The cylinder that lifts a robot's arm pushes on a bracket through this pin, with up to 45 kN. From the middle of the cylinder's eye, which is 40 wide with a plain bush of 25 bore and 30 length, the bracket's 25 mm bores run from 22 to 85.8 on the right and from 20.2 to 46 on the left. The eye turns by about 73° on the pin and must keep 0.4 of side play, so the bracket's two lugs must not be drawn together. It works in dust, and twenty are needed a year.

Bending sets the material. If each lug carries its half near the middle of the nearest 25 mm, the moment is 22.6 kN × 26 mm, about 590 N·m. On a 25 pin that is some 390 MPa, 0.6 of the 650 MPa at which quenched and tempered 42CrMo4 yields in bar over 40, which the head of 46 calls for.

I turn pin and head in one piece. The shank is 24.96, so it slides through both bores by hand, and the head of 46 rests on the right.

The left end has an M8 thread for a screw and washer. The shank is 132.3 long where the bracket measures 131.8, so the washer tightens on the pin's own end and leaves 0.5 of play in all. The screw can then be fully tight while the lugs stay where they are, and the eye keeps its play.

The part in build123d (millimetres):

```python
"""Nose pin. z = 0 is the underside of its head, about 86 to the right of the eye's middle; z points to the right."""

from build123d import *

Z = Vector(0, 0, 1)
PITCH = {3: 0.5, 4: 0.7, 5: 0.8, 6: 1, 8: 1.25, 10: 1.5, 12: 1.75, 16: 1.5}  # ISO 261
CORE = {3: 2.5, 4: 3.3, 5: 4.2, 6: 5, 8: 6.8, 10: 8.5, 12: 10.2, 16: 14.5}
LEAD_IN = 0.5
SLIP = 0.04
LUG_HALF = 46
PIN_D, PIN_HEAD, LONG_PIN_HALF = 25, (46, 3, 32, 7), 86
PIN_PLAY = 0.3  # added to the grip of 132; the bracket measures 131.8, so the play is 0.5
DOWN = (Align.CENTER, Align.CENTER, Align.MAX)


def on(points, way):
    """Places at the points, their z along way."""
    return [Plane(tuple(Vector(p)), z_dir=way).location for p in points]


def drill(points, way, d, depth):
    """Holes into a face that looks along way."""
    with Locations(*on(points, way)):
        Cylinder(d / 2, depth, align=DOWN, mode=Mode.SUBTRACT)


def tap(points, way, d, depth, pitch=None):
    """Blind tapped holes, drilled three pitches deeper than the thread."""
    drill(points, way, d - pitch if pitch else CORE[d], depth + 3 * (pitch or PITCH[d]))
    drill(points, way, d, depth)


def stepped(start, *steps):
    """Corners (diameter, z) of a stepped round: each step is (diameter, the z that it runs to)."""
    starts = [start, *(z for _, z in steps)]
    return [p for (d, z), z0 in zip(steps, starts) for p in ((d, z0), (d, z))]


def turned(outside, inside=None, edge=LEAD_IN, sharp=0):
    """The half section between two stepped rounds, its outer corners chamfered but for those of the diameter sharp."""
    inside = inside or [(0, outside[0][1]), (0, outside[-1][1])]
    ring = [Vector(d / 2, z) for d, z in outside + inside[::-1]]
    points = []
    for a, b, c in zip(ring[-1:] + ring, ring, ring[1:] + ring[:1]):
        before, after = b - a, c - b
        square = abs(before.normalized().dot(after.normalized())) < 1e-6
        if edge and b.X not in (0, sharp / 2) and square and before.cross(after).Z > 0 and min(before.length, after.length) > 2 * edge + 0.1:
            points += [b - before.normalized() * edge, b + after.normalized() * edge]
        else:
            points.append(b)
    with BuildSketch(Plane.XZ) as section:
        Polygon(*[(p.X, p.Y) for p in points], align=None)
    return section.sketch


grip = LONG_PIN_HALF + LUG_HALF

head_d, head, crown_d, crown = PIN_HEAD
end = -grip - PIN_PLAY
with BuildPart() as part:
    revolve(turned(stepped(end, (PIN_D - SLIP, 0), (head_d, head), (crown_d, crown))), Axis.Z)
    tap([(0, 0, end)], -Z, 8, 18)

result = part.part
```
